At each end of a rope-hung painting cradle a vertical member ties the hoist, the deck and the safety lock together. Measured up from the sill it stands on, it meets two hoist lugs centred at 244 and 496 mm, deck rails at 520 to 560 mm, a cross tie at 957 to 987 mm and, from 888 mm up, two plates that must stand 50 mm apart on its opposite faces; rope rollers between those plates come down to 992 mm. If a working rope fails, the lock pulls 4.9 kN, taken three times for shock, 65 mm to the side of the member's centreline; it works outdoors, and 120 are needed a year.

The plates' spacing sets the width, so a 50 mm square tube serves as the spacer and gives flat faces to weld everything to. The shock load is 14.7 kN x 65 mm = 956 N m. With a 3 mm wall the section modulus is about 7,900 mm³, so bending gives 121 MPa and the direct pull 27 MPa, together about 150 against a yield of 235 for S235.

It is sawn 990 mm long, which ends 2 mm under the rollers. There are no holes: every neighbour is welded on, so the section stays whole where the moment is highest. The edges of both ends are broken by 0.3 mm, and the tube is powder coated with the frame after welding.

The model, in CadQuery:

```python
"""Upright. X points up and the origin is at half length, so the sill is at X = -495; SILL and UPRIGHT_TOP are heights from under the cradle's casters."""

import cadquery as cq

TUBE_50 = {"w": 50, "h": 50, "wall": 3, "r": 5}
EDGE_BREAK = 0.3  # dressed by hand on the open cut edges of pieces too large to tumble
SILL = 345
UPRIGHT_TOP = 1335


def stock(section, length):
    """A sawn length along X about the origin; the section's w lies along Y and its h along Z."""
    w, h, wall, r = section["w"], section["h"], section["wall"], section["r"]
    bore = cq.Workplane("XY").box(length, w - 2 * wall, h - 2 * wall).edges("|X").fillet(r - wall)
    return cq.Workplane("XY").box(length, w, h).edges("|X").fillet(r).cut(bore)


def break_edges(edges):
    """Bench work after cutting."""
    return edges.chamfer(EDGE_BREAK)


def break_ends(piece):
    """Of a sawn length along X."""
    return break_edges(piece.faces("<X or >X").edges())


section = TUBE_50
length = UPRIGHT_TOP - SILL

result = break_ends(stock(section, length))
```
